Needed: the underside of a drone's left outer wing, 50 a year, from 620 to 1,981 mm out from the aircraft's centreline. The chord is 306 mm out to 920 mm and then tapers to 152 mm, with the leading edge from 102 to 50 mm forward of the datum; ribs, foam webs (out to 1,340 mm, and again along the aileron's cut-out) and the upper skin, which meets it at the chord plane, support it. An aileron fills 1,419 to 1,927 mm, hinged 75 mm ahead of the trailing edge, and a servo housing of 68 x 39 mm comes through flush, centred 1,652 mm out and 20 mm behind the datum, turned 5.5° with the hinge line. The wing bears about 890 Pa on average at 3.8 g, in sun, rain and spilt petrol.

This is a large, shallow shell, 1.36 m long and only about 18 mm deep. Vacuum forming suits that: one simple former serves 50 a year, where an injection mould of this length could not pay. ASA stands sunlight, and paint keeps petrol off it.

The wall is 1 mm. It cannot resist buckling alone, but out to 1,340 mm the ribs and webs behind it break it into small panels. Farther out the panels are larger, with ribs up to 267 mm apart; there the bending moment is under a fifth of that at the inner end, and lift stretches the underside. The edge stops 0.075 mm below the chord plane, half the bond line to the upper skin. At the trailing edge this plane cuts the sheet at a slant and leaves a sharp wedge about 10 mm wide; forming can't give that, so the trimmed skin is rubbed down flat there.

The aileron's cut-out has 1 mm of room at each end, and its front edge lies 6 mm ahead of the hinge, over the aileron's round nose. Its inner corners have a 3.2 mm radius, so that cracks don't start there. The servo's window is 0.15 mm larger than the housing all round, for adhesive.

The model, in FreeCAD:

```python
"""Left lower wing skin."""

import math
import FreeCAD as App
import Part
from FreeCAD import Vector

GLUE = 0.15  # bond line
SEAM = 0.2  # half the gap at a take-apart seam
PARTING = GLUE / 2  # half the bond line between an upper and a lower shell
TIP_X, KINK_X = 1981, 920
ROOT_LEAD, ROOT_TRAIL = 102, -204
TIP_LEAD, TIP_TRAIL = 50, -102
OUTER_SEAM_X = 620
FOIL_ALONG = (0, 0.002, 0.25, 0.62, 1)  # poles of a section, as shares of its chord
WING_FOIL = (0, 0.06, 0.093, 0.033, 0)
FOIL_INWARD = ((0.8, 0.85), (0.8, 0.3), (0.8, 1.5), (0, 1), (0, 0.85))  # how each pole moves aft and in for a wall of 1
SKIN = 1
AILERON_X, FLAP_CHORD = (1419, 1927), 75
HORN_X, HORN_BACK = 1675, 30
HINGE_GAP, END_GAP = 6, 1
LINK_LENGTH = 44
BALL_W = 6
BAY_X = (-12, 56)
BAY_Y = (-25, 14)
SWEEP = math.atan2(TIP_TRAIL - ROOT_TRAIL, TIP_X - KINK_X)
FAR = 300


def opening(corners):
    """A block through the skin, with corners (x, y, radius)."""
    points = [Vector(x, y, -FAR) for x, y, _ in corners]
    block = Part.Face(Part.makePolygon(points + points[:1])).extrude(Vector(0, 0, 2 * FAR))
    for x, y, radius in corners:
        if radius:
            edges = [e for e in block.Edges if e.CenterOfMass.distanceToPoint(Vector(x, y, 0)) < 1e-3]
            block = block.makeFillet(radius, edges)
    return block


def wing_edges(x):
    """Leading and trailing edge at x."""
    share = max(x - KINK_X, 0) / (TIP_X - KINK_X)
    return ROOT_LEAD + (TIP_LEAD - ROOT_LEAD) * share, ROOT_TRAIL + (TIP_TRAIL - ROOT_TRAIL) * share


def foil(x, wall=0):
    """The lower curve of a section, a wall inside the skin."""
    lead, trail = wing_edges(x)
    chord = lead - trail
    return [Vector(x, lead - along * chord - wall * aft, -(high * chord - wall * inward))
            for along, high, (aft, inward) in zip(FOIL_ALONG, WING_FOIL, FOIL_INWARD)]


def half_section(poles):
    curve = Part.BezierCurve()
    curve.setPoles(poles)
    return Part.Wire([curve.toShape(), Part.makeLine(poles[-1], poles[0])])


def outer_wing_body(wall=0):
    past = 1 if wall else 0
    sections = [half_section(foil(x, wall)) for x in (OUTER_SEAM_X + SEAM - past, KINK_X, TIP_X + past)]
    return Part.makeLoft(sections, True, True)


def aileron_hinge(x):
    return Vector(x, wing_edges(x)[1] + FLAP_CHORD, 0)


ALONG_AILERON = Vector(math.cos(SWEEP), math.sin(SWEEP), 0)
AILERON_FORWARD = Vector(-math.sin(SWEEP), math.cos(SWEEP), 0)
AILERON_HORN_T = 6
AILERON_HORN_AT = aileron_hinge(HORN_X - HORN_BACK * math.sin(SWEEP))
AILERON_SERVO = AILERON_HORN_AT + ALONG_AILERON * ((BALL_W + AILERON_HORN_T) / 2) + AILERON_FORWARD * LINK_LENGTH


def bay_window():
    """Corners of the skin's opening round a servo bay."""
    x0, x1 = BAY_X[0] - GLUE, BAY_X[1] + GLUE
    y0, y1 = BAY_Y[0] - GLUE, BAY_Y[1] + GLUE
    corners = []
    for x, y in ((x1, y1), (x1, y0), (x0, y0), (x0, y1)):
        p = AILERON_SERVO - ALONG_AILERON * x + AILERON_FORWARD * y
        corners.append((p.x, p.y, 3 + GLUE))
    return corners


def aileron_cutout():
    (inner, outer), ahead = AILERON_X, HINGE_GAP
    return [
        (inner - END_GAP, ROOT_TRAIL, 0),
        (inner - END_GAP, aileron_hinge(inner).y + ahead, 3.2),
        (outer + END_GAP, aileron_hinge(outer).y + ahead, 3.2),
        (outer + END_GAP, ROOT_TRAIL, 0),
    ]


def make_right_lower_wing_skin():
    skin = outer_wing_body().cut(outer_wing_body(SKIN))
    skin = skin.cut(Part.makeBox(2 * TIP_X, 2 * TIP_X, 2 * PARTING, Vector(0, -TIP_X, -PARTING)))
    for corners in (aileron_cutout(), bay_window()):
        skin = skin.cut(opening(corners))
    return skin


shape = make_right_lower_wing_skin()

result = shape.mirror(Vector(0, 0, 0), Vector(1, 0, 0))
Part.show(result)
```
